This fitting joins a drone's leg to its landing skid. Datum: the skid's axis along y, the leg's along z.

- Skid: a 22.2 mm tube that passes through. Leg: a 22.2 mm tube with a 1.5 mm wall, square to the skid, ending 14.85 mm above its axis.
- An M4 bolt crosses each tube along x, at z 0 and z 44.
- Landing on one skid end pushes one leg down into its fitting with 2.3 kN, and pulls at the other fitting with 1.5 kN.
- The floor is 17 mm from the skid's axis. A foam cushion begins 36 mm from the leg's axis.
- Mud, water and knocks.
- 240 a year; a worn one is replaced with hand tools.

Two crossed sockets with bosses would take several set-ups to mill, and 240 a year are few for a mould. Sintered PA12 gives the shape directly, and it is tough and doesn't rust.

Both bores are 22.6 mm, an easy fit on the tubes. The skid's sleeve is 30 mm across and 46 mm long, within the floor's and the cushion's limits. The leg's socket rises to z 68.

The leg stands on a 3.5 mm web over the skid, so the 2.3 kN goes straight down: 23 MPa under the tube's 98 mm² end.

The pull hangs on the bolt. In the socket's plain 3.2 mm walls, 1.5 kN would press with 59 MPa, more than PA12 bears. Bosses of 11 mm diameter thicken the nylon to 5.4 mm a side and bring that down to about 35 MPa.

The model, in CadQuery:

```python
"""Tee. The skid along y, the leg along z."""

import math
import cadquery as cq

ARM_Z = 560  # arm plane above the floor
CLEAR = {2: 2.4, 2.5: 2.9, 3: 3.4, 3.5: 3.9, 4: 4.5, 5: 5.5}  # clearance holes, ISO 273
LEG_L = 580
SPLAY = 20
LEG_TOP = 17  # from the arm plane up along the leg to its upper end
SKID_Z = 17
FITTING_D, FITTING_BORE, FITTING_BOSS = 30, 22.6, 11
TEE_L, TEE_H, TEE_BOLT_Z, TEE_GRIP = 46, 68, 44, 33.5
LEG_RUN = (ARM_Z - SKID_Z) / math.cos(math.radians(SPLAY))  # from the arm plane to the skid's axis

leg = cq.Workplane("XY").circle(FITTING_D / 2 - 0.5).extrude(TEE_H).faces(">Z").edges().chamfer(1.5)
bolts = cq.Workplane("YZ").pushPoints([(0, z) for z in (0, TEE_BOLT_Z)])

tee = (
    cq.Workplane("XZ")
    .circle(FITTING_D / 2)
    .extrude(TEE_L / 2, both=True)
    .union(leg)
    .union(bolts.circle(FITTING_BOSS / 2).extrude(TEE_GRIP / 2, both=True))
    .cut(bolts.circle(CLEAR[4] / 2).extrude(TEE_GRIP, both=True))
    .cut(cq.Workplane("XZ").circle(FITTING_BORE / 2).extrude(TEE_L, both=True))
    .faces(">Z")
    .workplane()
    .cskHole(FITTING_BORE, FITTING_BORE + 1.2, 90, depth=TEE_H - (LEG_RUN + LEG_TOP - LEG_L))
)

result = tee
```
